Low between the four legs of a mobile welding table, this piece carries the welding machine, 400 N spread over it, and holds the legs square when the table is pushed sideways. With the middle of its underside as datum, the legs' inner faces are at x = ±260 and y = ±405 mm. M6 screws come through them 12.5 mm above the datum, at x = ±220.9 and ±236.9 on the end faces and at y = ±365.9 and ±381.9 on the long faces. The workshop is dry but dusty, the machine must not roll off, and the yearly quantity is 3,000.

One folded pan does both jobs: its floor carries the machine and its rims brace the legs. It is 520 x 810 mm, laser cut from 1.52 mm S235, folded on four sides and powder coated.

Taken as a strip spanning 517 mm between the long rims, the floor sees about 82 MPa under 400 N spread evenly. For strength it therefore needs no ribs, though it will sag under the machine.

The rim stands 26 mm up. That puts the screw line near its middle, with 10 mm of steel above each 7 mm hole, and keeps the machine from rolling off. The 1 mm of play in the holes lets them line up across the bends and coatings.

The corners are welded shut after folding. Each leg is then held by two rims that are joined to each other, instead of two loose flaps. Rounded reliefs at the corners keep the folds from meeting.

CAD program (CadQuery, mm):

```python
"""Shelf."""

import cadquery as cq

SHEET = 1.52
HEAVY_SHEET = 1.9  # 14 gauge: top, legs and rack
BEND_R = 2  # inside, on every bend
RELIEF = 1  # corner reliefs reach so far past the bend zone, and end round in the pans
SCREW_HOLE = 7  # ISO 273 coarse for M6: the holes line up across two bends and two coats
WIDTH = 520
LENGTH = 810
SKIRT = 25
CORNER_GAP = 0.5  # top and shelf are TIG welded shut here, so both rims brace each leg; beads left out
LEG_X, LEG_Y = WIDTH / 2 + HEAVY_SHEET, LENGTH / 2 + HEAVY_SHEET  # heel of the angle
GAUGE, OUTER_GAUGE = 25, 41  # hole lines, from the heel
RIM_HOLE = SKIRT / 2  # from a pan's outer face
SHELF_RIM = 26


def relief(sheet):
    return sheet + BEND_R + RELIEF


def rim_holes(heel):
    return [side * (heel - gauge) for side in (-1, 1) for gauge in (GAUGE, OUTER_GAUGE)]


width = WIDTH
length = LENGTH
rim = SHELF_RIM
sheet = SHEET
gap = CORNER_GAP
bolted = True

part = (
    cq.Workplane("XY")
    .rect(width, length)
    .extrude(rim)
    .faces("<Z")
    .edges()
    .fillet(BEND_R + sheet)
)
hollow = (
    cq.Workplane("XY")
    .workplane(offset=sheet)
    .rect(width - 2 * sheet, length - 2 * sheet)
    .extrude(rim)
    .faces("<Z")
    .edges()
    .fillet(BEND_R)
)
reliefs = (
    cq.Workplane("XY")
    .rarray(width, length, 2, 2)
    .box(*[2 * relief(sheet)] * 3)
    .edges()
    .fillet(RELIEF)
)
corners = (
    cq.Workplane("XY")
    .rarray(width, length, 2, 2)
    .box(2 * (sheet + gap), 2 * (sheet + gap), 2 * rim)
)
part = part.cut(hollow).cut(reliefs).cut(corners)

if bolted:
    for plane, heel in (("XZ", LEG_X), ("YZ", LEG_Y)):
        holes = (
            cq.Workplane(plane)
            .pushPoints([(u, RIM_HOLE) for u in rim_holes(heel)])
            .circle(SCREW_HOLE / 2)
            .extrude(length, both=True)
        )
        part = part.cut(holes)

result = part
```
